Close one end of an electrical cabinet whose opening is 271 × 408 mm. Positions are in mm from the cabinet's lower front corner, 2 mm outside the opening each way. An 80 mm fan at (140, 300) and an inlet filter at (90, 110) are each screwed on by M5 at 71.5 mm square; both need air but no finger access, and hoods outside keep off the hose. M5 screws also hold units at (160, 205), (230, 205), (160, 135), (230, 135), (208, 260), (208, 340), (160, 70) and (216, 70). Door hinges need M4 threads at x = 237, z = 55, 85, 325 and 355; a cable clip stands off at (241, 250). 50 a year.

Everything here is a hole in a flat sheet, so one laser-cut blank of 2 mm 5052 is enough. It fills the 271 × 408 mm opening and is welded in round its edge, then painted.

Fan and filter each get seven slots instead of a round hole. The slots are 6 mm wide, so no finger enters, and 9 mm apart, which leaves 3 mm bars. Their lengths follow the fan's circle, and each group opens about 25 cm².

The units are screwed on from outside through 5.5 mm holes, because they have their own threads. The hinges are loaded each time the door opens, and 2 mm of aluminium holds an M4 thread poorly, so their four holes are 5.4 mm for pressed-in steel nuts. A 7.1 mm hole takes the clip's pressed-in standoff.

The model, in OpenSCAD:

```openscad
// Cabinet far side.

$fn = 96;

CLEAR_5 = 5.5;
CLINCH_HOLE_4 = 5.4;
STANDOFF_HOLE_5 = 7.1;
CABINET_L = 275;
CABINET_H = 412;
CABINET_T = 2;
FAN_AT = [140, 300];
FILTER_AT = [90, 110];
FAN_HOLES = 71.5;
HINGE_X = 251;
HINGE_Z = [70, 340];
HINGE_SCREWS = [14, 30];
FUSE_BOX = [90, 50, 36];
BUS_HUB = [100, 40, 26];
CONTACTOR = [76, 50, 66];
UNIT_HOLE_INSET = 10;
WALL_CLIP = [241, 250];
// Each unit's size, x, z and angle
SIDE_UNITS = [
    [FUSE_BOX, 195, 205, 0],
    [FUSE_BOX, 195, 135, 0],
    [BUS_HUB, 208, 300, 90],
    [CONTACTOR, 188, 70, 0]
];
// Each vent slot's height from the middle and half its length between end centres
VENT_SLOTS = [[-27, 20], [-18, 28], [-9, 32], [0, 34], [9, 32], [18, 28], [27, 20]];

module panel(u0, u1, v0, v1, r) {
    translate([u0 + r, v0 + r])
        offset(r = r)
            square([u1 - u0 - 2 * r, v1 - v0 - 2 * r]);
}

module slot(a, b, width) {
    hull()
        for (end = [a, b])
            translate(end) circle(d = width);
}

module vent() {
    for (s = VENT_SLOTS)
        slot([-s[1], s[0]], [s[1], s[0]], 6);
    for (a = [-1, 1], b = [-1, 1])
        translate([a, b] * FAN_HOLES / 2) circle(d = CLEAR_5);
}

module unit_holes(size) {
    for (side = [-1, 1])
        translate([side * (size[0] / 2 - UNIT_HOLE_INSET), 0]) circle(d = CLEAR_5);
}

// Where the hinges are screwed to the cabinet (-1) or the door (1), as x and z.
module hinge_holes(leaf) {
    for (z = HINGE_Z, up = [-1, 1])
        translate([HINGE_X + leaf * HINGE_SCREWS[0], z + up * HINGE_SCREWS[1] / 2])
            circle(d = CLINCH_HOLE_4);
}

module cabinet_section() {
    panel(CABINET_T, CABINET_L - CABINET_T, CABINET_T, CABINET_H - CABINET_T, CABINET_T);
}

linear_extrude(height = CABINET_T)
    difference() {
        cabinet_section();
        for (at = [FAN_AT, FILTER_AT])
            translate(at) vent();
        for (unit = SIDE_UNITS)
            translate([unit[1], unit[2]]) rotate(unit[3]) unit_holes(unit[0]);
        hinge_holes(-1);
        translate(WALL_CLIP) circle(d = STANDOFF_HOLE_5);
    }
```
